A classroom robot of about 0.46 kg rolls on two wheels and needs tyres that grip paper and table tops without marking them. Measured from the hub's inner end, the hub's seat grows from 65.3 mm to 66 mm across at 20 mm, drops to 64 mm at 22 mm and ends at 23.2 mm. The axle stands a nominal 35 mm above the floor, and the controller is calibrated to the real rolling distance. The body's wall lies 2.5 mm inboard of the hub's inner end, inside a well of 75 mm diameter; a 6 mm shaft comes through it on the axis. Each tyre carries 2 N, and the drive stalls at up to 4 N at the tread. It must stay on without glue and be replaceable by hand. 20,000 are needed a year.

Grip, clean running and fitting by hand call for a soft thermoplastic elastomer, black, about 65 Shore A. It is injection moulded in one piece.

The bore is moulded at 64.8 mm for the 66 mm seat, so about 2% of stretch holds it. A 63.6 mm lip closes over the seat's outer end, and a 1 mm wall covers the hub's inner end. Between them the tyre cannot walk off either way. That wall leaves 1.5 mm to the body, and its 18 mm hole clears the shaft.

The tread is 70 mm across and 24.5 mm wide as moulded, with 2.5 mm rounded edges. Stretching swells it to about 71 mm, which the calibration takes up. The parting line can lie at the outer shoulder, so no flash runs round the tread. The lip strips off the core because the material stretches.

The model, in build123d:

```python
"""Tyre. Moulded small, and stretched onto the hub; its lip closes over the rim.
z runs outward from the tyre's inner face; the hub's inner end lies at z = 1."""

from math import radians, tan
from build123d import *

DRAFT = 0.6
TYRE_R, TYRE_W, TYRE_EDGE, SIDEWALL, SIDEWALL_R, STRETCH = 35, 24.5, 2.5, 1, 9, 0.6
RIM_R = 33
RIM_END = 21
FLANGE_R = 32
FLANGE_Z = 23
RIM_DRAFT = 1
HUB_FACE = 24.2


def lean(height, draft=DRAFT):
    return abs(height) * tan(radians(draft))


rim, lip_r = RIM_R - STRETCH, FLANGE_R - STRETCH / 3
with BuildPart() as tyre:
    with BuildSketch(Plane.XZ) as section:
        Polygon((SIDEWALL_R, 0), (TYRE_R, 0), (TYRE_R, TYRE_W), (FLANGE_R, TYRE_W), (FLANGE_R, HUB_FACE), (lip_r, FLANGE_Z), (rim, RIM_END),
                (rim - lean(RIM_END - SIDEWALL, RIM_DRAFT), SIDEWALL), (SIDEWALL_R, SIDEWALL), align=None)
        fillet(section.vertices().group_by(Axis.X)[-1], TYRE_EDGE)
    revolve(axis=Axis.Z)

result = tyre.part
```
